Four guide pins, 12,000 a year, stand on the steel deck of a benchtop thermal cycler at the corners of a 264 × 200 mm rectangle, where they lead in, locate and carry a removable module of about 70 N and keep a flat lock slide down on the deck. Measured from the deck's top face, each pin has a 4.1 mm hole through the 1.5 mm deck with free room below, a greased 2 mm slide that travels 20.6 mm with a 6.6 mm slot round the pin, and the module's 2 mm steel frame, whose underside must rest at 6.5 mm. The frame has one 6.2 mm hole, one slot 6.2 mm wide and two 8 mm holes, and must be located before its connector's guide posts enter, 10 mm above rest; users set it down by hand, indoors, and wipe the pins with 70% ethanol.

The pin has to hold the slide down without gripping it, and carry the frame above it. I turn it from 303 stainless, which cuts freely and needs no coating against ethanol.

A 6 mm neck, 2.3 mm long, leaves the 2 mm slide 0.3 mm of height. The 14 mm collar above it covers the 6.6 mm slot by 3.7 mm on each side, so the slide can't lift. The collar's top lies at 6.5 mm and carries the frame, with a 3 mm wide ring even round the 8 mm holes.

The nose is straight at 6 mm for 12 mm. When the connector's posts enter, 10 mm above rest, the frame's 2 mm sheet is already fully on that straight part. The last 5 mm taper to 2 mm, so the hole finds the pin.

An M4 stub 7 mm long takes the deck and a 3.2 mm nut. The collar is the widest part, so the nose is turned first and the neck and thread from the other end.

The part in FreeCAD (millimetres):

```python
"""Guide pin. Holds the slide down, carries the module on its collar and leads it in

Drawn upside down: z = 0 is the deck's top face, the thread points to +Z and the nose to -Z.
"""

import FreeCAD as App
import Part
from FreeCAD import Vector

DECK = 194.5
SLIDE_T = 2
NECK_R = 3
FRAME_Z = 201


def turned(*profile):
    """A round piece from its outline, as (radius, z)."""
    points = [Vector(r, 0, z) for r, z in profile]
    face = Part.Face(Part.makePolygon(points + points[:1]))
    return face.revolve(Vector(0, 0, 0), Vector(0, 0, 1), 360)


M4_STUB = [(2, 0), (2, 6.5), (1.5, 7), (0, 7)]
STAND_OFF = FRAME_Z - DECK
SLIDE_GAP = SLIDE_T + 0.3
PIN_COLLAR = [(NECK_R, 0), (NECK_R, -SLIDE_GAP), (7, -SLIDE_GAP)]
PIN_NOSE = [(1, -STAND_OFF - 17), (3, -STAND_OFF - 12), (3, -STAND_OFF), (7, -STAND_OFF)]

result = turned((0, PIN_NOSE[0][1]), *PIN_NOSE, *PIN_COLLAR[::-1], *M4_STUB)
Part.show(result)
```
